This part surrounds the four propellers of a small camera quadcopter and carries its battery. Measure from the centre of the motor pattern, in the plane where the frame's four bosses end. The bosses stand at (±29.5, 0) and (0, ±28.5) mm; each has a spigot 3 mm across and 0.6 mm long and takes an M2 × 10 screw from below. The 51 mm propellers turn about (±31.8, ±31.8) mm, 7 mm below the plane, and draw air from above. The pack, 17 mm wide and 12.5 to 13.2 mm high, slides in lengthwise under the middle, its top at least 9 mm below the plane, and is changed without tools. The control board, its holes 25.5 mm apart in a square turned 45°, hangs from the frame over the pack; its grommets bear 3 mm above the plane.

Any duct may meet a wall with 10 N, and the blades must stay free; a landing puts 12 N upward on one duct. The pack pulls with 3.5 N, at a friction of about 0.3. We need 20,000 a year.

The propeller axes leave 31.8 mm of radius before two ducts meet. A 27 mm throat radius gives the blades 1.5 mm for bumps, and a bell-shaped inlet ends in a lip of 31 mm radius. The 1.6 mm between lips is closed by ribbed webs, and these carry the posts for the bosses.

PC-ABS is tough and shrinks evenly, which keeps thin rings round. The piece is injection moulded along the propeller axes, with a slide for each battery loop.

Holding 3.5 N by friction on two faces needs 3.5 / (2 × 0.3) = 5.8 N of pressure. A leaf in the cage roof, 14 mm wide and tapering from 1.6 to 1.1 mm, supplies it. The opening is 13.5 mm high and the ridge under the leaf reaches 2.3 mm into it, so packs lift the leaf 1.3 to 2.0 mm. I estimate 6.5 N on the thinnest, still to be tested. A tongue ahead of the front loop leads the pack in.

The model, in FreeCAD:

```python
"""Guard. The nose points to -y and the battery cage stands on z = 0; the plane where the frame's bosses end is z = 25.2."""

import math

import FreeCAD as App
import Part
from FreeCAD import Vector

WHEELBASE = 90
MOTOR = WHEELBASE / 2 * math.cos(math.radians(45))
ROTORS = [(a * MOTOR, b * MOTOR) for a in (1, -1) for b in (1, -1)]
SIDE_BOSS_X, END_BOSS_Y = 29.5, 28.5  # the rear boss is like the front one
BOSSES = [(SIDE_BOSS_X, 0), (-SIDE_BOSS_X, 0), (0, END_BOSS_Y), (0, -END_BOSS_Y)]
SEAM_Z = 25.2  # the main frame stands on the guard here
DRAFT = 1
LEAN = math.tan(math.radians(DRAFT))
EDGE, ROOT = 0.3, 0.4  # radius of upper edges, and of inside corners
FAR, SUNK = 80, 0.05  # beyond every feature; how far a blend's ends lie within the faces that it joins
M2_WIDE = 2.4
PROPELLER_D, TIP_GAP = 51, 1.5  # a bump of 10 N takes up 1.1 of the gap
THROAT_R, LIP_R, BELL_R, CREST_R = PROPELLER_D / 2 + TIP_GAP, 31, 4.6, 1
RING_FOOT, RING_LIP, FLANK_R = 1.1, 1.4, 9  # the wall at foot and lip; the hollow flank between them leaves it thickest in the bell
RING_Z, BELL_Z, LIP_Z, GUARD_SPLIT_Z = 17, 18.3, 22.7, 22.1
BELL_CENTRE = THROAT_R + BELL_R
BRIDGE_AT, BRIDGE_T, BRIDGE_HALF = 54.5, 1.5, 19
NOTCH_HALF, NOTCH_RUN, NOTCH_Z = 8, 2.7, 18.7
POST_D, POST_ROOT = 4.8, 1.2
SADDLE, SADDLE_W, SADDLE_Z = (-6, 11), 11, LIP_Z - RING_LIP  # joins two rings, inward and outward from each post
SADDLE_RIB_AT, SADDLE_RIB_T, SADDLE_RIB_Z = 3.8, 1.2, 18  # a rib from ring to ring on each side of the screw's head
SEAT_D, SEAT_Z = 4.2, 19.3  # the screw's head bears here
SPIGOT_D, SPIGOT_H, SPIGOT_PLAY = 3, 0.6, 0.2  # centres each boss on its post
BATTERY_W, BATTERY_H = 17.3, 13.5  # opening for a two-cell 500 mAh pack, 17 wide and 12.5 to 13.2 high
CAGE_WALL, CAGE_FLOOR, CAGE_CORNER, MOUTH = 1.5, 1.3, 0.6, 0.3  # MOUTH: chamfer that keeps the loops' edges off the pack
CAGE_X = BATTERY_W / 2 + CAGE_WALL
LOOPS = [(-9.3, -5.2), (2.5, 7.5)]
TONGUE_HALF, TONGUE_Y, LEAD_IN = 7.2, -12.5, 0.5  # leads the pack into the front loop
ROOF_Z = CAGE_FLOOR + BATTERY_H
ROOF_TOP, ROOF_BAR = ROOF_Z + 1.6, 1.6  # a bar ties the hangers ahead of the loops and behind them
LINTEL_Z, LINTEL_ROOT = 13.6, 0.8  # a lintel joins the two legs on each side, with a radius into them
SPINE_Z, SPINE_DIP, SPINE_ROOT = 20.5, 7.5, 1.5  # the wall that carries the leaf's root to the hangers dips under the board: top, half length, radius
LEAF_GAP, LEAF_ROOT_X = 1.4, -7.6  # slot round the leaf in the roof that presses the pack on to the floors
HAUNCH_H, HAUNCH_X, HAUNCH_ROOT = 1.4, -5, 0.8  # the roof thickens from here toward the spine, round the slot's ends
LEAF_END_T = 1.1  # the leaf tapers from the haunch to the presser, so that it bends evenly
PRESSER_L, PRESSER_H, PRESSER_LAND, PRESSER_TILT = 4, 2.3, 3, 0.8  # at the leaf's tip, ramped both ways; its land lies flat once the leaf is bent
FLARE = [(-0.3, 11), (0.4, 13.5), (1.5, 15)]  # top of a leg: (run, z)
HANGER_Y, HANGER_LEAN = 17.5, 0.15  # the legs run on into the rings


def prism(axis, outline, start, end):
    """An upright polygon, drawn out from start to end along the X or Y axis. Its points are (y, z) or (x, z)."""
    if axis == "X":
        points = [Vector(start, y, z) for y, z in outline]
        run = Vector(end - start, 0, 0)
    else:
        points = [Vector(x, start, z) for x, z in outline]
        run = Vector(0, end - start, 0)
    return Part.Face(Part.makePolygon(points + points[:1])).extrude(run)


def drafted(at, length, width, low, widest):
    """An oblong from z = low up to the parting at z = widest, with draft."""
    shrink = LEAN * (widest - low)
    walls = []
    for axis, middle, half in (("Y", at[0], length / 2), ("X", at[1], width / 2)):
        outline = [(middle - half + shrink, low), (middle + half - shrink, low), (middle + half, widest), (middle - half, widest)]
        walls.append(prism(axis, outline, -FAR, FAR))
    return walls[0].common(walls[1])


def boss(at, d, low, widest, high):
    """An upright round boss or core pin, d across at z = widest, which is one of its ends."""
    return Part.makeCone(d / 2 - LEAN * abs(low - widest), d / 2 - LEAN * abs(high - widest), high - low, Vector(at[0], at[1], low))


def both_sides(half):
    """An outline from its half on +x."""
    return [*half, *[(-x, y) for x, y in reversed(half)]]


def slab(axis, at, thick, widest):
    """An upright wall along the X or Y axis, drafted both ways from z = widest."""
    section = [(thick / 2 - LEAN * abs(rise), widest + rise) for rise in (-SEAM_Z, 0, SEAM_Z)]
    return prism(axis, [(at + across, z) for across, z in both_sides(section)], -FAR, FAR)


def round_long(wall, z, radius):
    """The wall with its long edges at this z rounded."""
    return wall.makeFillet(radius, [e for e in wall.Edges if e.Length > BRIDGE_HALF and abs(e.CenterOfMass.z - z) < 0.01])


def arc(x, z, radius, start, end):
    """Three points of an arc round (x, z), from one angle to another."""
    angles = [math.radians(a) for a in (start, (start + end) / 2, end)]
    return [Vector(x + radius * math.cos(a), 0, z + radius * math.sin(a)) for a in angles]


def closed(pieces):
    """A closed wire through single points and arcs, with straight lines between them."""
    edges = []
    for piece, following in zip(pieces, pieces[1:] + pieces[:1]):
        if len(piece) == 3:
            edges.append(Part.Arc(*piece).toShape())
        if piece[-1].distanceToPoint(following[0]) > 1e-6:
            edges.append(Part.LineSegment(piece[-1], following[0]).toShape())
    return Part.Wire(edges)


def rounded_rectangle(y, z, width, height, radius):
    """An upright rectangle across the Y axis with round corners, centred on x = 0 and z."""
    a, b = width / 2 - radius, height / 2 - radius
    corners = [(a, z + b), (-a, z + b), (-a, z - b), (a, z - b)]
    wire = closed([arc(cx, cz, radius, 90 * i, 90 * i + 90) for i, (cx, cz) in enumerate(corners)])
    return wire.translated(Vector(0, y, 0))


def ring():
    """A duct ring: a short throat that opens upward into a bell mouth."""
    under, foot = Vector(LIP_R, 0, LIP_Z - RING_LIP), Vector(THROAT_R + RING_FOOT, 0, RING_Z)
    turn = math.asin((LIP_Z - CREST_R - BELL_Z) / (BELL_R - CREST_R))
    crest_x = BELL_CENTRE - (BELL_R - CREST_R) * math.cos(turn)
    crest_angle = 180 - math.degrees(turn)
    chord = foot - under
    hollow = FLANK_R - math.sqrt(FLANK_R**2 - (chord.Length / 2) ** 2)
    flank = (under + foot) * 0.5 + Vector(chord.z, 0, -chord.x).normalize() * hollow
    section = closed([
        [Vector(THROAT_R - LEAN * (BELL_Z - RING_Z), 0, RING_Z)],
        arc(BELL_CENTRE, BELL_Z, BELL_R, 180, crest_angle),
        arc(crest_x, LIP_Z - CREST_R, CREST_R, crest_angle, 90),
        [Vector(LIP_R, 0, LIP_Z)],
        [under, flank, foot],
    ])
    return Part.Face(section).revolve(Vector(0, 0, 0), Vector(0, 0, 1), 360)


def duct_rooms(low=0):
    """The room inside each ring from z = low upward, out to a face within its wall."""
    bell = arc(BELL_CENTRE, BELL_Z, BELL_R - RING_FOOT / 2, 180, 180 - 74)
    section = closed([
        bell,
        [Vector(bell[2].x, 0, SEAM_Z)],
        [Vector(0, 0, SEAM_Z)],
        [Vector(0, 0, low)],
        [Vector(bell[0].x, 0, low)],
    ])
    room = Part.Face(section).revolve(Vector(0, 0, 0), Vector(0, 0, 1), 360)
    return [room.translated(Vector(x, y, 0)) for x, y in ROTORS]


def battery_way(loop):
    """The opening of one loop; it widens toward the end from which its slide draws, and has a chamfer there."""
    inner, outer = sorted(loop, key=abs)
    way = math.copysign(1, outer)
    sections = []
    for y, flare in ((inner, 0), (outer - way * 2 * MOUTH, 0), (outer, MOUTH), (way * FAR, MOUTH)):
        grow = LEAN * abs(y - inner) + flare
        lift = flare if way < 0 else 0  # the front floor runs on into the tongue
        sections.append(rounded_rectangle(y, CAGE_FLOOR + BATTERY_H / 2 + lift / 2, BATTERY_W + 2 * grow, BATTERY_H + 2 * grow - lift, CAGE_CORNER + grow))
    return Part.makeLoft(sections, True, True)


LEAF_Y = (LOOPS[0][0] + LOOPS[1][1]) / 2
LEAF_HALF = (LOOPS[1][1] - LOOPS[0][0]) / 2 - LEAF_GAP
ROOF_HALF = LEAF_HALF + LEAF_GAP + ROOF_BAR
LEAF_TIP_X = BATTERY_W / 2 - CAGE_CORNER - LEAF_GAP


def above_roof():
    """What lies above the roof, from its front bar to its rear bar."""
    along = both_sides([(ROOF_HALF + LEAN * (z - ROOF_TOP), z) for z in (ROOF_TOP, LIP_Z)])
    return prism("X", [(LEAF_Y + y, z) for y, z in along], -FAR, FAR)


def roof_well():
    """The room over the roof and its bars, between the hangers. Its floor rises over the haunch and is rounded into the spine."""
    walls = [(side * (BATTERY_W / 2 + LEAN * (z - ROOF_TOP)), z) for side, z in ((1, ROOF_TOP), (1, LIP_Z), (-1, LIP_Z), (-1, ROOF_TOP + HAUNCH_H))]
    well = prism("Y", [*walls, (HAUNCH_X, ROOF_TOP)], -FAR, FAR)
    return round_long(well, ROOF_TOP + HAUNCH_H, HAUNCH_ROOT).common(above_roof())


def leaf_slot():
    """The slot round three sides of the leaf, with round ends at its root."""
    height = ROOF_TOP + HAUNCH_H - ROOF_Z
    half = LEAF_HALF + LEAF_GAP
    slot = Part.makeBox(LEAF_TIP_X + LEAF_GAP - LEAF_ROOT_X, 2 * half, height, Vector(LEAF_ROOT_X, LEAF_Y - half, ROOF_Z))
    slot = slot.cut(Part.makeBox(LEAF_TIP_X - LEAF_ROOT_X, 2 * LEAF_HALF, height, Vector(LEAF_ROOT_X, LEAF_Y - LEAF_HALF, ROOF_Z)))
    upright = [e for e in slot.Edges if abs(e.CenterOfMass.z - ROOF_Z - height / 2) < 0.01]
    return slot.makeFillet(LEAF_GAP / 2 - SUNK, [e for e in upright if abs(e.CenterOfMass.x - LEAF_TIP_X) > 0.01])


def leaf_taper():
    """The room over the leaf where it is thinner than the roof."""
    top, beyond = ROOF_Z + LEAF_END_T, LEAF_TIP_X + SUNK
    wedge = [(HAUNCH_X, ROOF_TOP), (LEAF_TIP_X - PRESSER_L, top), (beyond, top), (beyond, ROOF_TOP)]
    return prism("Y", wedge, LEAF_Y - LEAF_HALF - SUNK, LEAF_Y + LEAF_HALF + SUNK)


def presser(top, length):
    """A ridge under z = top that ends at the leaf's tip and is shallower toward its root."""
    ridge = top - PRESSER_H * LEAF_HALF / (LEAF_HALF - PRESSER_LAND / 2)  # where the two ramps would meet
    across = [(LEAF_HALF, top + EDGE), (LEAF_HALF, top), (0, ridge), (-LEAF_HALF, top), (-LEAF_HALF, top + EDGE)]
    back = LEAF_TIP_X - length
    along = [(back, top + 2 * EDGE), (LEAF_TIP_X, top + 2 * EDGE), (LEAF_TIP_X, top - PRESSER_H), (back, top - PRESSER_H + PRESSER_TILT * length / PRESSER_L)]
    return prism("X", [(LEAF_Y + y, z) for y, z in across], -FAR, FAR).common(prism("Y", along, -FAR, FAR))


def presser_pocket():
    """Cores the presser out from above."""
    return presser(ROOF_TOP, PRESSER_L - CAGE_WALL)


def battery_cage():
    """Two loops under a roof with a spring leaf, hung from the rings at its corners."""
    (front, front_in), (rear_in, rear) = LOOPS
    cage = drafted((0, LEAF_Y), 2 * CAGE_X, rear - front, 0, ROOF_TOP)
    cage = cage.makeFillet(CAGE_CORNER, [e for e in cage.Edges if abs(e.CenterOfMass.z) < 0.01 and abs(e.CenterOfMass.x) > CAGE_X / 2])
    bars = [(LEAF_Y + y, z) for y, z in both_sides([(ROOF_HALF, ROOF_Z), (ROOF_HALF, ROOF_TOP)])]
    cage = cage.fuse(prism("X", bars, -BATTERY_W / 2 - EDGE, BATTERY_W / 2 + EDGE)).removeSplitter()

    # The gap between the loops, up to the lintels and between them to the roof
    spread = LEAN * ROOF_Z
    gap = [(front_in - spread, 0), (rear_in + spread, 0), (rear_in, ROOF_Z), (front_in, ROOF_Z)]
    rest = LEAN * (ROOF_Z - LINTEL_Z)
    window = prism("X", [*gap[:2], (rear_in + rest, LINTEL_Z), (front_in - rest, LINTEL_Z)], -FAR, FAR)
    cage = cage.cut(round_long(window, LINTEL_Z, LINTEL_ROOT))
    arch = Part.Face(rounded_rectangle(-FAR, 0, BATTERY_W, 2 * ROOF_Z, CAGE_CORNER)).extrude(Vector(0, 2 * FAR, 0))
    cage = cage.cut(prism("X", gap, -FAR, FAR).common(arch)).removeSplitter()

    # Tongue ahead of the front loop
    edge = [(front + 1, 0), (TONGUE_Y, 0), (TONGUE_Y, CAGE_FLOOR - LEAD_IN), (TONGUE_Y + 2 * LEAD_IN, CAGE_FLOOR), (front + 1, CAGE_FLOOR)]
    cage = cage.fuse(prism("X", edge, -TONGUE_HALF, TONGUE_HALF)).removeSplitter()

    # Hangers: each leg flares out and rises to the lip of its ring
    thick = CAGE_WALL + 2 * LEAN * (GUARD_SPLIT_Z - ROOF_TOP)
    hangers = []
    for end, way in ((front, -1), (rear, 1)):
        outline = [(end - way, FLARE[0][1]), *[(end + way * run, z) for run, z in FLARE], (way * HANGER_Y, RING_Z + EDGE), (way * HANGER_Y, GUARD_SPLIT_Z),
                   (end + way * HANGER_LEAN, GUARD_SPLIT_Z), (end, ROOF_TOP), (end - way, ROOF_TOP)]
        for x in (CAGE_X - CAGE_WALL / 2, CAGE_WALL / 2 - CAGE_X):
            hangers.append(slab("Y", x, thick, GUARD_SPLIT_Z).common(prism("X", outline, -FAR, FAR)))
    cage = cage.multiFuse(hangers).removeSplitter()

    # Spine: a wall flush with the two hangers at the leaf's root, and the haunch beside it
    x, half = CAGE_WALL / 2 - CAGE_X, (rear - front) / 2 + HANGER_LEAN
    outline = both_sides([(half, ROOF_TOP), (half, GUARD_SPLIT_Z), (SPINE_DIP + HANGER_LEAN, GUARD_SPLIT_Z), (SPINE_DIP, SPINE_Z)])
    spine = round_long(prism("X", [(LEAF_Y + y, z) for y, z in outline], -FAR, FAR), SPINE_Z, SPINE_ROOT)
    cage = cage.fuse(slab("Y", x, thick, GUARD_SPLIT_Z).common(spine)).removeSplitter()
    haunch = prism("Y", [(x, ROOF_TOP), (HAUNCH_X, ROOF_TOP), (HAUNCH_X, SPINE_Z), (x, SPINE_Z)], -FAR, FAR)
    cage = cage.fuse(haunch.common(above_roof())).removeSplitter()
    cage = cage.cut([roof_well(), *[battery_way(loop) for loop in LOOPS]]).removeSplitter()

    # The leaf, and the presser under its tip
    cage = cage.cut([leaf_slot(), leaf_taper()]).removeSplitter()
    cage = cage.fuse(presser(ROOF_Z, PRESSER_L)).removeSplitter()
    return cage.cut(presser_pocket()).removeSplitter()


def saddle(reach):
    """The web between the two rings on +x, under a post that stands at x = reach. Its ends blend into the lips, and a rib crosses it on each side of the screw."""
    web = Part.makeBox(SADDLE[1] - SADDLE[0], SADDLE_W, LIP_Z - SADDLE_Z, Vector(reach + SADDLE[0], -SADDLE_W / 2, SADDLE_Z))
    for end, turn in zip(SADDLE, (180, 0)):  # turned so that the cylinder's seam lies off the web
        at = Vector(reach + end, 0, SADDLE_Z)
        radius = math.dist((reach + end, 0), ROTORS[0]) - LIP_R + SUNK
        web = web.cut(Part.makeCylinder(radius, LIP_Z - SADDLE_Z, at).rotated(at, Vector(0, 0, 1), turn))
    ribs = [drafted((reach + side * SADDLE_RIB_AT, 0), SADDLE_RIB_T, SADDLE_W, SADDLE_RIB_Z, SADDLE_Z) for side in (-1, 1)]
    return web.multiFuse(ribs).removeSplitter().cut(duct_rooms()).removeSplitter()


def guard_screw_holes():
    return [boss(at, M2_WIDE + 2 * LEAN * (SEAM_Z - SEAT_Z), SEAT_Z, SEAM_Z, SEAM_Z) for at in BOSSES]


def at_foot(edge):
    """Whether the edge runs round the foot of a post."""
    c = edge.CenterOfMass
    return GUARD_SPLIT_Z < c.z < LIP_Z + EDGE and any(math.hypot(c.x - x, c.y - y) < POST_D / 2 for x, y in BOSSES)


def make_guard():
    # Bridges between neighbouring rings, notched underneath, and the cage in the middle
    y = BRIDGE_AT - BRIDGE_T / 2
    edge = [(NOTCH_HALF, NOTCH_Z), (NOTCH_HALF + NOTCH_RUN, RING_Z), (BRIDGE_HALF, RING_Z), (BRIDGE_HALF, LIP_Z)]
    bridge = slab("X", y, BRIDGE_T, GUARD_SPLIT_Z).common(prism("Y", both_sides(edge), 0, FAR))
    bridge = round_long(bridge, LIP_Z, EDGE)
    guard = battery_cage().multiFuse([bridge.rotated(Vector(0, 0, 0), Vector(0, 0, 1), turn) for turn in (0, 90, 180, 270)])

    # Rings, with a radius where bridges and hangers run into them
    guard = guard.cut(duct_rooms())
    duct = ring()
    guard = guard.multiFuse([duct.translated(Vector(x, y, 0)) for x, y in ROTORS]).removeSplitter()
    roots = [e for e in guard.Edges if e.Length > BELL_R and BELL_Z < e.CenterOfMass.z < GUARD_SPLIT_Z and isinstance(e.Curve, Part.BSplineCurve)]
    guard = guard.makeFillet(ROOT, roots)

    # A saddle where two rings come closest
    saddles = [saddle(math.hypot(x, y)).rotated(Vector(0, 0, 0), Vector(0, 0, 1), math.degrees(math.atan2(y, x))) for x, y in BOSSES]
    guard = guard.multiFuse(saddles).removeSplitter()

    # Posts for the main frame, each with a seat for the spigot and a hole for the screw
    guard = guard.multiFuse([boss(at, POST_D, GUARD_SPLIT_Z, GUARD_SPLIT_Z, SEAM_Z) for at in BOSSES]).removeSplitter()
    feet = [e for e in guard.Edges if at_foot(e)]
    guard = guard.makeFillet(POST_ROOT, feet)
    guard = guard.multiFuse([boss(at, SEAT_D, SEAT_Z, SADDLE_Z, SADDLE_Z) for at in BOSSES]).removeSplitter()
    guard = guard.cut(guard_screw_holes())
    guard = guard.cut([boss(at, SPIGOT_D + 2 * SPIGOT_PLAY, SEAM_Z - SPIGOT_H - SPIGOT_PLAY, SEAM_Z, SEAM_Z) for at in BOSSES])
    return guard.removeSplitter()


result = make_guard()
Part.show(result)
```
